A groove in the ABS tray of a vacuum gripper carries compressed air from the hose connection at x 32.5, y 14 mm to an outlet at x 9.5, y -10 mm. It is open on its underside, and this part closes it for good. The groove is 4.4 mm wide at its mouth, has round ends on those two centres, and lies in a flat face with 2 mm of land all round. Up to 6 bar acts inside and a vacuum of 80 kPa outside; the next wall is 1.9 mm below the face, and 1,500 are needed a year.

The lid must seal 6 bar for life and needs no opening, so I weld it by ultrasound. That calls for the tray's own material, ABS, and a moulded part can carry the weld ridge.

The outline follows groove and land: 8.4 mm wide, with round ends 33.2 mm apart. The ridge, 0.6 mm wide and 0.3 high, runs along the middle of the land and melts against the tray. Inside it, 245 mm² at 0.68 MPa push with 167 N, or 1.9 N per millimetre of weld.

The plate is 1.5 mm thick, which leaves 0.4 mm to the wall below. Between weld lines 6.4 mm apart it bends at 0.68 / 2 x (6.4 / 1.5)² = 6 MPa, low for ABS.

A 4.2 mm stud at each end drops into the groove and locates the lid while it is welded. Each is 0.8 mm high, with a chamfer to find its way in.

The model, in build123d:

```python
"""Duct lid."""

from build123d import *

AIR_PORT = (32.5, 14)
DUCT_W = 4.4
DUCT_WALL = 2
LID_T, STUD_H, STUD_PLAY, BEAD_H = 1.5, 0.8, 0.2, 0.3
BAY = (9.5, -1.25)
VALVE_Y = -13.5
VALVE_PORT = 3.5
SUPPLY_Y = VALVE_Y + VALVE_PORT
DUCT_END = (BAY[0], SUPPLY_Y)
UP = (Align.CENTER, Align.CENTER, Align.MIN)


def slot(start, end, width):
    with BuildSketch() as outline:
        SlotCenterPoint(tuple((a + b) / 2 for a, b in zip(start, end)), end, width)
    return outline.sketch


def weld_bead():
    """The energy director round the duct's lid, which melts against the tray's flat face."""
    path = slot(DUCT_END, AIR_PORT, DUCT_W + DUCT_WALL).wire()
    with BuildPart() as bead:
        with BuildSketch(Plane(path @ 0, Vector(0, 0, 1).cross(path % 0), path % 0)):
            Polygon((-BEAD_H, 0), (BEAD_H, 0), (0, BEAD_H), align=None)
        sweep(path=path)
    return bead.part


with BuildPart() as lid:
    extrude(slot(DUCT_END, AIR_PORT, DUCT_W + 2 * DUCT_WALL), -LID_T)
    with Locations(DUCT_END, AIR_PORT):
        Cylinder((DUCT_W - STUD_PLAY) / 2, STUD_H, align=UP)
    chamfer(lid.edges().group_by(Axis.Z)[-1], 0.3)
    add(weld_bead())

result = lid.part
```
